A mast with a control cabinet bolts to the end face of a cart's welded frame, at the bottom and at the top. The frame is thin tube, so each place needs a threaded seat.

- Datum: the middle between two M12 screws, one 28 mm above it and one 28 below.
- The mast's tube covers x +15.9 to +92.1. The frame's corner is at x +92.1.
- The screws are 25 long and pass through a 2.5 washer and a 9.5 flange.
- At the lower place there is frame behind the whole seat. At the upper one, only from 51 below the datum to 12 above it.
- Load at each place: 1 kN pulling the mast's tube away from the frame.
- One design for both places; welded on. 12 a year.

Washer and flange leave 13 mm of screw. A 15.88 mm plate takes all of that as thread, and the tip never reaches the tube behind. That is more than a full diameter of M12 in S235.

The mast's tube covers the corner, so both screws stand beside it and the pull is off their line. The flange pivots about its edge, 19 mm beyond the screws, with the tube's middle 54 mm on the other side. So 1 kN becomes 3.8 kN on the pair, little for M12.

The plate is 104 x 100 mm with 8 mm corners, and reaches from x -19 to +85. That leaves 7 mm before the frame's corner for a weld. At the upper place the top screw stands 16 mm above the frame's edge, but 1.9 kN there, spread at 45 degrees over 32 mm of the plate's width, stresses it by only 23 MPa. It is laser-cut, then drilled and tapped.

CAD program (FreeCAD, mm):

```python
"""Mast pad, drawn flat about the datum: y is up, and the back, z = 0, lies on the frame."""

import FreeCAD as App
import Part
from FreeCAD import Vector

DOWN = Vector(0, 0, -1)
MAST_PAD_T = 15.88
MAST_PLATE_X = (732, 836)
MAST_PLATE_H = 100
MAST_BOLT_X = 751
MAST_BOLTS = 56


def about(size, middle=0):
    return middle - size / 2, middle + size / 2


def holes(d, depth, face, points):
    """Holes into the face that looks that way."""
    return [Part.makeCylinder(d / 2, depth, Vector(*p), face * -1) for p in points]


t = MAST_PAD_T
hole = 12

plate = Part.makeBox(
    MAST_PLATE_X[1] - MAST_PLATE_X[0],
    MAST_PLATE_H,
    t,
    Vector(MAST_PLATE_X[0] - MAST_BOLT_X, -MAST_PLATE_H / 2, 0),
)
plate = plate.makeFillet(8, [e for e in plate.Edges if e.BoundBox.ZLength > t / 2])
plate = plate.cut(holes(hole, t, DOWN, [(0, y, 0) for y in about(MAST_BOLTS)]))

result = plate
Part.show(result)
```
